Design the short shaft that brings a robot's lift drive into one of its columns. It joins a shaft coupling to a right-angle gearbox. Positions are distances from the robot's centre along the shaft's axis.

- Coupling: a clamping hub with a 15 mm bore, from 283 to 302. Its loose middle disc fills 271 to 283 and must not be touched.
- Gearbox: a hollow input with a 15 mm bore from 320 to a floor at 352, and a keyway for a 5 mm wide DIN 6885 key along its whole length.
- Torque: up to 8 Nm either way, if one column takes it all.
- Speed: 600 rpm.
- Both bores must slip on by hand, as the gearbox is changed in the field.
- Dry indoor air.
- 400 a year.

Eight newton metres is little for 15 mm: 16 × 8,000 / (π × 12³) = 24 MPa, even if only the 12 mm core under the keyway counts. The bores decide the diameter, not the strength. I use drawn C45 bar, faced and chamfered on the lathe, then ground to 14.96 so that it slips into both bores by hand. Blackening protects it and adds next to no thickness.

The shaft runs from 284 to 350. That keeps it 1 mm off the coupling's disc and 2 mm off the gearbox's floor, so it never carries end thrust, and 30 mm of it sit in the gearbox.

The keyway is 20 mm long, centred at 334, wholly inside the input. A key there presses on about 15 x 2 mm of the hub: 8,000 / 7.5 = 1,070 N, or 36 MPa. The coupling clamps, so its end stays plain and can be turned to any angle when the two columns are levelled.

The part in CadQuery (millimetres):

```python
"""Stub shaft."""

import cadquery as cq

KEYWAY = {3: (1.8, 1.4), 5: (3, 2.3), 6: (3.5, 2.8)}  # DIN 6885: depth in the shaft and in the hub
LEAD_IN = 0.5
SHAFT_D = 15
SHAFT_GROUND = 14.96
SHAFT_HALF = 350
COUPLING_Y = 277
COUPLING_DISC = 12
SHAFT_GAP = COUPLING_DISC + 2  # between two shafts' ends: each stays 1 mm off the disc
STUB_SHAFT = (COUPLING_Y + SHAFT_GAP / 2, SHAFT_HALF)
SHAFT_KEYS = (-90, 54, 334)  # middles of the keyways in the drive's whole line of shafts; only the last, for the gearbox, lies in this one


def turned(*profile):
    """A body of revolution about z, from its (radius, z) corners."""
    return cq.Workplane("XZ").polyline(profile).close().revolve(360, (0, 0, 0), (0, 1, 0))


def shaft_keyway(width, length, d, middle):
    """A DIN 6885 keyway on the +x side of a shaft along z."""
    plane = cq.Plane(origin=(d / 2, 0, middle), xDir=(0, 0, 1), normal=(1, 0, 0))
    return cq.Workplane(plane).slot2D(length, width).extrude(-KEYWAY[width][0])


def keyed_shaft(low, high):
    r, c = SHAFT_GROUND / 2, LEAD_IN
    shaft = turned((0, low), (r - c, low), (r, low + c), (r, high - c), (r - c, high), (0, high))
    for middle in SHAFT_KEYS:
        if low < middle < high:
            shaft = shaft.cut(shaft_keyway(5, 20, SHAFT_D, middle))
    return shaft


result = keyed_shaft(*STUB_SHAFT)
```
